- Holds and shields the camera on top of a small indoor quadcopter. The pilot sets its upward look from 20 to 40 degrees, in steps of 10 or less, with a screwdriver.
- Datum: craft centre at post-top height, z up, nose to -y.
- Four posts, 18 mm from centre at front, rear, left and right, take M1.4 x 4 tapping screws with 3.6 mm heads. Rubber grommets, 4.4 mm across, stand 0.4 mm proud round all but the front post and must be pressed down.
- Camera, 1.45 g: board 11.4 x 14.2 mm; 9.4 mm square holder reaching 3.7 mm ahead of the board's middle; lens head 9.3 mm across, 6.0 to 10.3 ahead.
- A soft antenna cable, 1.3 mm, rises rearward from y 7.4, z 3.2 and needs support.
- 5 N pushes, and crashes.
- Height limit z 33.
- 30,000 a year.

Crash protection and an adjustable angle can both come from bending, so the cage is one moulding in hard TPU, without a hinge. It is shaped with the camera at 25 degrees.

A 1.3 mm face plate stands on two legs and two short front stays. From its top, a strap arches over the camera and narrows into a stem about 4 mm wide and 1 mm thick. Six holes 3.3 mm apart run down it, and any of them takes the rear screw. Pulling the stem back or letting it forward bends the legs. I estimate settings from 15 to 47 degrees, 5 to 8 apart, to be tested.

The first hole is 1.8 mm and holds the antenna. At steep settings the cable goes through the window above.

The lens head enters from behind. The collar is 9.2 mm, 0.1 tight. Two ramped lugs close behind the head, and two ribs at 8.9 mm stop it rolling. The feet are 0.8 mm thick and press the side grommets down; the tail presses the rear one.

CAD program (build123d, mm):

```python
"""Camera cage. The nose points to -y; z = 0 lies 16.2 below the post tops."""

import functools
import math
from bisect import bisect
from itertools import accumulate
from build123d import *

POST_R = 18.0                   # whoop board standard, 25.5 x 25.5, one corner forward
LEAD_IN = 0.1                   # lead-in at the rear of the collar's bore
SCREW_CLEAR = 1.5
POST_TOP = 16.2
TILT = 25
CAMERA = Plane((0, -4.5, 28.7), x_dir=(1, 0, 0), z_dir=(0, -math.cos(math.radians(TILT)), math.sin(math.radians(TILT))))
PLATE_D, PLATE_T, EDGE_R = 3.7, 1.3, 0.4
GRIP_D, HOOD_D = 9.2, 10.9
CATCH_D, CATCH_W, CATCH_END, CATCH_LEAD = 8.8, 1.6, 5.8, 1.2  # two ramped lugs that close behind the lens head
PINCH_D, PINCH_RAMP, PINCH_END = 8.9, (7.0, 7.8), 9.6  # two ribs, as wide as the lugs, on the hood's springy brow and lip keep the camera from rolling
PLATE_TOP, LEG_ROOT, STAY_ROOT = (7.4, 10.6), (5.8, -7.0, 2.4), (1.0, -7.0, 1.2)  # up, width; across, up, width
FOOT_D, FOOT_T, TAIL_T = (3.8, 4.2), 0.8, 1.0  # the front foot, and those at the sides
FOOT_Z = POST_TOP + FOOT_T / 2
TAIL_W, TAIL_TIP_W, TAIL_FROM = 4.0, 3.0, 15.8
BACK = (((0, -3.8, 38.9), 10.1, 1.0), ((0, -1.0, 39.1), 9.5, 0.9), ((0, 2.0, 37.3), 9.2, 1.0), ((0, 3.9, 33.9), 9.2, 1.1), ((0, 4.9, 30.5), 8.3, 1.1),
        ((0, 5.8, 27.2), 6.3, 1.1), ((0, 7.1, 23.8), 4.2, 1.0), ((0, 9.1, 20.6), 3.8, 1.0), ((0, 11.7, 18.1), 3.9, 1.0),
        ((0, TAIL_FROM, POST_TOP + TAIL_T / 2), TAIL_W, TAIL_T))
LEG = (((7.1, -12.6, 21.6), 2.2, 1.0), ((8.8, -12.9, 19.8), 2.0, 0.9), ((10.7, -11.3, 18.7), 1.8, 0.9), ((13.2, -7.5, 17.6), 1.7, 0.9),
       ((15.8, -3.1, 16.8), 1.9, 0.8), ((17.2, -1.0, FOOT_Z), 2.2, 0.6))
STAY = (((1.0, -12.7, 21.4), 1.2, 0.8), ((0.95, -14.2, 18.5), 1.1, 0.9), ((0.9, -15.6, 17.0), 1.1, 0.9), ((0.9, -17.2, FOOT_Z), 1.0, 0.6))
WINDOW_W, WINDOW_SILL_R, WINDOW_CORNER_R, WINDOW_END = 6.9, 6.0, 1.3, (-2.0, 3.0)  # over the hood; its rear end along the lens, and its radius there
FORK = Plane((0, 4.9, 30.5), x_dir=(-1, 0, 0), z_dir=(0, 1, 1))
FORK_SIDE = ((0, 5.2), (2.2, 4.6), (3.2, 2.2), (2.7, -0.5), (1.0, -3.5), (0, -4.1))  # the window between the Y's arms, seen square to FORK
FORK_EDGE_R = 0.25
TILT_PITCH = 3.3  # six holes along the stem and tail, any of which takes the rear screw: about 47, 40, 32, 25, 20 and 15 degrees
TILT_HOLES = [TILT_PITCH * k for k in range(-3, 3)]  # from the rear post
ANTENNA_HOLE = 1.8  # the first of them; above 32 degrees the antenna is led through the Y's window instead
UP = (Align.CENTER, Align.CENTER, Align.MIN)
POSTS = [(0, -POST_R), (POST_R, 0), (0, POST_R), (-POST_R, 0)]


def turned(*points):
    """Half section of a round piece, from (radius, height) corners."""
    with BuildSketch(Plane.XZ) as section:
        Polygon(*points, align=None)
    return section.sketch


def flowing(rows, start, end, count):
    """Place, heading, width and depth at even steps along a smooth curve through rows of (point, width, depth)."""
    points = [Vector(r[0]) for r in rows]
    run = [0, *accumulate((b - a).length for a, b in zip(points, points[1:]))]
    curve = Edge.make_spline(points, [Vector(start).normalized(), Vector(end).normalized()], parameters=run, scale=False)
    steps = []
    for f in (k / (count - 1) for k in range(count)):
        k = min(bisect(run, f * run[-1]), len(rows) - 1)
        share = (f * run[-1] - run[k - 1]) / (run[k] - run[k - 1])
        steps.append((curve @ f, curve % f, *(a + (b - a) * share for a, b in zip(rows[k - 1][1:], rows[k][1:]))))
    return steps


def on_plate(u, v):
    return CAMERA.from_local_coords((u, v, PLATE_D + PLATE_T / 2))


def strap(steps, across):
    """Rounded sections of a strap, whose width lies along across(k) at its k-th step."""
    sections = []
    for k, (point, tangent, w, t) in enumerate(steps):
        with BuildSketch(Plane(point, x_dir=across(k) - tangent * across(k).dot(tangent), z_dir=tangent)) as section:
            RectangleRounded(w, t, EDGE_R * t / PLATE_T)
        sections.append(section.sketch)
    return sections


def strand(root, rows, count, end_way, end_across=(1, 0, 0)):
    """A strap that leaves the face plate's lower edge at root, and runs through rows of (point, width, thickness)."""
    u, v, width = root
    steps = flowing([(on_plate(u, v), width, PLATE_T), *rows], -CAMERA.y_dir, end_way, count)
    turn = lambda k: min(max((k / count - 0.15) / 0.3, 0), 1)
    return strap(steps, lambda k: Vector(1, 0, 0) * (1 - turn(k)) + Vector(end_across) * turn(k))


def back_steps(count):
    return flowing([(on_plate(0, PLATE_TOP[0]), PLATE_TOP[1], PLATE_T), *BACK], CAMERA.y_dir, (0, 1, 0), count)


def on_tail(run):
    """The plane of the tail's or stem's middle, so far along it behind the rear post."""
    if run >= TAIL_FROM - POST_R:
        return Plane((0, POST_R + run, POST_TOP + TAIL_T / 2))
    stem = Edge.make_spline([step[0] for step in back_steps(60)])
    place = 1 + (run + POST_R - TAIL_FROM) / stem.length
    return Plane(stem @ place, x_dir=(1, 0, 0), z_dir=Vector(1, 0, 0).cross(stem % place))


def plate_outline():
    """Face plate round the lens, with the roots of the back, the legs and the front stays."""
    (top, width), (lu, lv, lw), (su, sv, sw) = PLATE_TOP, LEG_ROOT, STAY_ROOT
    with BuildSketch() as outline:
        with BuildLine():
            Spline((width / 2, top), (6.0, 4.0), (6.8, -1.0), (lu + lw / 2, lv), tangents=((0, -1), (0, -1)))
            Line((lu + lw / 2, lv), (lu - lw / 2, lv))
            TangentArc((lu - lw / 2, lv), (su + sw / 2, sv), tangent=(0, 1))
            Line((su + sw / 2, sv), (su - sw / 2, sv))
            mirror(about=Plane.YZ)
            Line((-width / 2, top), (width / 2, top))
            ThreePointArc((sw / 2 - su, sv), (0, sv + su - sw / 2), (su - sw / 2, sv))
        make_face()
    return outline.sketch


HOOD_EDGE = ((6.0, 11.4), (3.6, 10.0), (-0.8, 7.7), (-4.0, 9.6), (-6.0, 10.6))  # up, along the lens
SLOT = (3.8, 3.4, 4.4)  # the window in the hood, which lets it spring: its floor over the axis, its length there and at the crest


def hood_slot():
    """Side view of that window, in the camera's frame."""
    floor, low, high = SLOT
    face = PLATE_D + PLATE_T
    with BuildSketch(Plane.YZ) as slot:
        Polygon((floor, face), (HOOD_D / 2 + 0.2, face), (HOOD_D / 2 + 0.2, face + high), (floor, face + low), align=None)
        fillet(slot.vertices().group_by(Axis.X)[0].sort_by(Axis.Y)[-1], 1.0)
    return slot.sketch


def hood():
    """Collar round the lens, in the camera's frame."""
    with BuildPart() as part:
        with Locations((0, 0, PLATE_D + PLATE_T)):
            Cone(HOOD_D / 2, HOOD_D / 2 - 0.15, 7, align=UP)
        with BuildSketch(Plane.YZ) as notch:
            Polygon(*HOOD_EDGE[::-1], (6, 13), (-6, 13), align=None)
            fillet(notch.vertices().sort_by(Axis.Y)[0], 0.8)
        extrude(amount=HOOD_D, both=True, mode=Mode.SUBTRACT)
        extrude(hood_slot(), HOOD_D, both=True, mode=Mode.SUBTRACT)
    return part.part


def front_window():
    """The room between the hoops, from an arched sill over the hood to the bar behind their crowns; in the camera's frame."""
    end, radius = WINDOW_END
    with BuildPart() as room:
        with BuildSketch() as sill:
            Rectangle(WINDOW_W, 2 * PLATE_TOP[0], align=(Align.CENTER, Align.MIN))
            Circle(WINDOW_SILL_R, mode=Mode.SUBTRACT)
            fillet(sill.vertices().group_by(Axis.Y)[0], WINDOW_CORNER_R)
        extrude(amount=2 * PLATE_D, both=True)
        with BuildSketch(Plane.XZ) as plan:
            with Locations((0, end)):
                Rectangle(WINDOW_W, 4 * PLATE_D, align=(Align.CENTER, Align.MIN))
            fillet(plan.vertices().group_by(Axis.Y)[0], radius)
        extrude(amount=-3 * PLATE_TOP[0], mode=Mode.INTERSECT)
    return room.part


def fork_window():
    with BuildPart() as room:
        with BuildSketch(FORK):
            with BuildLine():
                Spline(*FORK_SIDE, tangents=((1, 0), (-1, 0)), tangent_scalars=(1, 1))
                mirror(about=Plane.YZ)
            make_face()
        extrude(amount=6, both=True)
    return room.part


@functools.cache
def make_cage():
    with BuildPart() as cage:
        # Face plate, back and windows
        extrude(CAMERA.offset(PLATE_D) * plate_outline(), PLATE_T, dir=CAMERA.z_dir)
        fillet(cage.edges().filter_by(GeomType.LINE, reverse=True), EDGE_R)
        loft(strap(back_steps(32), lambda k: Vector(1, 0, 0)))
        add(fork_window(), mode=Mode.SUBTRACT)
        fillet(cage.edges(Select.NEW), FORK_EDGE_R)
        add(CAMERA * front_window(), mode=Mode.SUBTRACT)
        # Hood, bore, the ribs that pinch the lens head, and the lugs behind it
        with Locations(CAMERA):
            add(hood())
        with BuildPart(mode=Mode.PRIVATE) as bore:
            revolve(turned((0, PLATE_D), (GRIP_D / 2 + LEAD_IN, PLATE_D), (GRIP_D / 2, PLATE_D + 2 * LEAD_IN), (GRIP_D / 2, 14), (0, 14)))
            with BuildPart(mode=Mode.SUBTRACT):
                revolve(turned((GRIP_D / 2, PINCH_RAMP[0]), (PINCH_D / 2, PINCH_RAMP[1]), (PINCH_D / 2, PINCH_END), (HOOD_D / 2, PINCH_END), (HOOD_D / 2, PINCH_RAMP[0])))
                Box(CATCH_W, HOOD_D, 2 * PINCH_END, align=UP, mode=Mode.INTERSECT)
        with BuildPart(mode=Mode.PRIVATE) as lugs:
            revolve(turned((GRIP_D / 2 + LEAD_IN, PLATE_D + LEAD_IN), (CATCH_D / 2, PLATE_D + CATCH_LEAD), (CATCH_D / 2, CATCH_END), (GRIP_D / 2 + LEAD_IN, CATCH_END)))
            Box(HOOD_D, CATCH_W, 2 * CATCH_END, align=UP, mode=Mode.INTERSECT)
        with Locations(CAMERA):
            add(bore.part, mode=Mode.SUBTRACT)
            add(lugs.part)
        # Legs, front stays and feet
        with BuildPart():
            loft(strand(LEG_ROOT, LEG, 18, (0.6, 0.8, 0), (0.8, -0.6, 0)))
            loft(strand(STAY_ROOT, STAY, 9, (0, -1, 0)))
            mirror(about=Plane.YZ)
        with BuildSketch(Plane.XY.offset(POST_TOP)):
            with Locations(POSTS[0]):
                Circle(FOOT_D[0] / 2)
            with Locations(POSTS[1], POSTS[3]):
                Circle(FOOT_D[1] / 2)
        extrude(amount=FOOT_T)
        with Locations(*[(x, y, POST_TOP) for x, y in (POSTS[0], POSTS[1], POSTS[3])]):
            Cylinder(SCREW_CLEAR / 2, 2 * FOOT_T, align=UP, mode=Mode.SUBTRACT)
        # The tail, and the tilt holes
        with BuildPart() as tail:
            with BuildSketch(Plane.XY.offset(POST_TOP)):
                with BuildLine():
                    tip = POST_R + TILT_HOLES[-1]
                    Spline((TAIL_W / 2, TAIL_FROM), (TAIL_W / 2, POST_R), (TAIL_TIP_W / 2, tip), tangents=((0, 1), (0, 1)))
                    mirror(about=Plane.YZ)
                    ThreePointArc((TAIL_TIP_W / 2, tip), (0, tip + TAIL_TIP_W / 2), (-TAIL_TIP_W / 2, tip))
                    Line((-TAIL_W / 2, TAIL_FROM), (TAIL_W / 2, TAIL_FROM))
                make_face()
            extrude(amount=TAIL_T, dir=(0, 0, 1))
            fillet(tail.edges().filter_by(GeomType.LINE, reverse=True), EDGE_R * TAIL_T / PLATE_T)
        for run in TILT_HOLES:
            with Locations(on_tail(run)):
                Cylinder((ANTENNA_HOLE if run == TILT_HOLES[0] else SCREW_CLEAR) / 2, 2 * TAIL_T, mode=Mode.SUBTRACT)
    return cage.part


result = make_cage()
```
